- Cuts grass on a robotic mower's disc, swinging freely so that it folds back from stones.
- Datum: pivot axis.
- Pivot: a screw with a shoulder Ø6 × 1.2 mm long under a Ø10 head. The blade must turn freely on it.
- The tip must reach 25 mm from the pivot, to give a 220 mm cut with the pivot on an 85 mm radius.
- Speed: 2,600 rpm, in either direction.
- The average power for the whole mower is 76 W, so drag and cutting force must be low.
- Wet grass, sand, occasional stones.
- Owners replace it as a wearing part; 90,000 a year for new machines.

Low power calls for a thin, sharp blade, and wet grass calls for stainless steel. I stamp it from 0.6 mm strip in 420, which can be hardened in air to 52 HRC. At 90,000 a year the stamped blank costs little, and grinding the edges is the main work.

The blade is 36 × 18 mm. Both long edges have a 16° bevel, about 2.1 mm wide, so it cuts whichever way the disc turns. The tip isn't ground.

The 6.5 mm hole has 0.5 mm of play on the shoulder, and the blade has 0.6 mm of play under the head. It therefore swings even with some dirt in the joint.

At about 2.4 g, with its centre of mass near 93 mm radius, it pulls outward with 0.0024 × 272² × 0.093 = 17 N. That is under 5 MPa on the hole's edge, so thin strip is enough.

The part in OpenSCAD (millimetres):

```openscad
// Blade. Both long edges are ground; it cuts either way round.

$fn = 96;

CUT_D = 220;
BLADE_R = 85;
BLADE_T = 0.6;
BLADE_W = 18;
BLADE_HEEL = 11;
BLADE_HOLE = 6.5;
BLADE_BEVEL = 16;

eps = 0.01;

tip = CUT_D / 2 - BLADE_R;
half = BLADE_W / 2;
run = BLADE_T / tan(BLADE_BEVEL);

// A half outline with its mirror image across the middle.
function both(half) = concat(
    half,
    [for (i = [len(half) - 1 : -1 : 0]) [half[i][0], -half[i][1], half[i][2]]]
);

function xy(p) = [p[0], p[1]];
function unit(v) = v / norm(v);

// The arc of radius r that rounds corner b, on the way from a to c.
function arc(a, b, c, r, steps = 24) =
    let (
        u = unit(b - a),
        v = unit(c - b),
        bend = atan2(cross(u, v), u * v),
        centre = b + [-u[1] - v[1], u[0] + v[0]] * r / (1 + u * v),
        start = atan2(u[1], u[0]) - 90
    )
    [for (i = [0 : steps])
        let (angle = start + bend * i / steps)
        centre + r * [cos(angle), sin(angle)]];

// Lines and arcs round an outline of corners [x, y, radius], counterclockwise.
module contour(corners) {
    n = len(corners);
    polygon([
        for (k = [0 : n - 1])
            each arc(xy(corners[(k + n - 1) % n]), xy(corners[k]),
                     xy(corners[(k + 1) % n]), corners[k][2])
    ]);
}

// A cross section's outline (y, z), drawn from x0 to x1.
module lengthwise(section, x0, x1) {
    translate([x0, 0, 0])
        rotate([90, 0, 90])
            linear_extrude(height = x1 - x0)
                polygon(section);
}

BLADE = both([[tip, half, 0.5], [-2, half, 0.5], [-BLADE_HEEL, 5, 0.5]]);

module blade() {
    over = eps / tan(BLADE_BEVEL);
    difference() {
        linear_extrude(height = BLADE_T)
            difference() {
                contour(BLADE);
                circle(d = BLADE_HOLE);
            }
        for (s = [1, -1])
            lengthwise([
                [s * (half + over), -eps],
                [s * (half + 1), -eps],
                [s * (half + 1), BLADE_T + eps],
                [s * (half - run - over), BLADE_T + eps]
            ], -BLADE_HEEL - eps, tip + eps);
    }
}

blade();
```
